- Purpose: the bearing next to the wheel in a robot vacuum's drive.
- Datum: the gear case wall's inner face; plus runs toward the wheel.
- Seat: a round PC-ABS boss from 0 to +8.6 mm, 11.8 mm outside. It needs at least 1.6 mm of wall. The bearing goes in from the minus side.
- Axle: hardened and ground, 4.95 mm. Its 7 mm collar faces the wall at -1.65 mm.
- Wheel side: a shoulder at +10.3 mm, with a loose nylon washer in front of it, 1 mm thick and 10 mm across.
- Load: up to 55 N radial, and 10 N along the axle either way, at 133 rpm.
- No service for 500 hours; dust is mostly kept out by a felt ring.
- Yearly need: 200,000.

The surface speed is only π × 5 × 2.2 = 35 mm/s, so a ball bearing isn't needed. Oil-filled sintered bronze runs without service and comes from the press with its flange formed. The oil must be one that PC-ABS tolerates, such as a PAO.

The bore is 5.0 mm, for 0.05 mm of play. An outside of 8 mm gives the bush a 1.5 mm wall and leaves over 1.8 mm in the boss. With about 10 mm of bearing length, 55 N makes 1.1 MPa.

A 10 mm flange, 1.5 mm thick, stops the bush against the case wall and gives the axle's collar a bronze face to run on, with 0.15 mm between them. At the other end the bush reaches +9.0 mm. It stands 0.4 mm proud of the boss, so the washer rubs on bronze and not on plastic, and 0.3 mm of play remains. That end is chamfered outside to lead it into its press seat.

The model, in CadQuery:

```python
"""Main bush."""

import cadquery as cq

FLOOR_Y = -5.2
JOURNAL_D = 5
MAIN_BUSH_D = 8
MAIN_BUSH_END = 3.8
BUSH_FLANGE = (10, 1.5)


def bush_section(bore, outside, start, end):
    r0, r1 = bore / 2, outside / 2
    return [(r1, end - 0.3), (r1 - 0.3, end), (r0 + 0.2, end), (r0, end - 0.2), (r0, start + 0.2), (r0 + 0.2, start)]


flange_d, flange_t = BUSH_FLANGE
bush = (
    cq.Workplane("XZ")
    .polyline([
        *bush_section(JOURNAL_D, MAIN_BUSH_D, -flange_t, MAIN_BUSH_END - FLOOR_Y),
        (flange_d / 2, -flange_t),
        (flange_d / 2, 0),
        (MAIN_BUSH_D / 2, 0),
    ])
    .close()
    .revolve(360, (0, 0, 0), (0, 1, 0))
)

result = bush
```
